Two gripper jaws are pivoted levers, and one part has to move both from a single central drawbar.

- The jaws' arms lie on either side of the drawbar, with their inner faces 6.7 mm apart and their outer faces 11.9 mm apart, in a slot 12 mm wide.
- Each arm ends in an open fork, 4 mm wide, that points toward the drawbar's axis. It tilts up to 14° and slides about 0.5 mm on whatever drives it.
- The arms reach 4.5 mm below the forks' centre line.
- Drawbar: a 5 mm shoulder above and an M3 end passing down, with a nut 5.5 mm across flats. A spanner must reach this nut below the arms.
- Force: 236 N up or down, shared by both forks.
- No lubrication in service beyond assembly grease.
- One per gripper, 600 a year.

A round trunnion in each fork allows both tilt and sliding, so the part is a disc with a trunnion on each side, turned in one piece. Each trunnion takes 118 N on about 2.15 mm of line contact. Against a flat fork that is roughly 1000 MPa of contact pressure, so it is made of 16MnCr5, case hardened and ground.

The trunnions are 3.96 mm, with 0.04 mm of play in the fork. Overall length is 11.6 mm, which leaves 0.2 mm to each slot wall. Bending at the root is low: 118 N x 1.6 mm gives about 31 MPa, and a 0.5 mm fillet eases the corner.

The disc is 5.7 mm wide, 0.5 mm clear of each arm. Flats make it 9.4 mm high, so the nut's seat lies 0.2 mm below the arms, where the spanner reaches. A 3.1 mm cross hole takes the drawbar's end and leaves 1.3 mm of wall on each side.

The part in CadQuery (millimetres):

```python
"""Driver. Joins the drawbar to both forks; the trunnions lie along z"""

import cadquery as cq

EDGE = 0.5  # the disc's clearance to each arm, and the fillet at the trunnions' roots
BREAK = 0.3  # small lead-in
ARM_UNDER = 4.5
ARM_Y = 3.35
FORK_W = 4
DRIVER_D, DRIVER_W, DRIVER_L, TRUNNION_D, DRIVER_HOLE = 11.5, 2 * (ARM_Y - EDGE), 11.6, FORK_W - 0.04, 3.1
DRIVER_H = 2 * (ARM_UNDER + 0.2)  # its nut stands below the arms, where a spanner reaches it with the jaws open

trunnion_roots = cq.selectors.BoxSelector(
    (-TRUNNION_D, -TRUNNION_D, -ARM_Y), (TRUNNION_D, TRUNNION_D, ARM_Y), boundingbox=True
)

driver = (
    cq.Workplane("XY")
    .circle(TRUNNION_D / 2)
    .extrude(DRIVER_L / 2, both=True)
    .edges("%CIRCLE and (>Z or <Z)")
    .chamfer(BREAK)
    .union(cq.Workplane("XY").circle(DRIVER_D / 2).extrude(DRIVER_W / 2, both=True))
    .edges(trunnion_roots)
    .fillet(EDGE)
    .intersect(cq.Workplane("XY").box(2 * DRIVER_D, DRIVER_H, 2 * DRIVER_L))
    .cut(cq.Workplane("XZ").circle(DRIVER_HOLE / 2).extrude(DRIVER_H, both=True))
)

result = driver
```
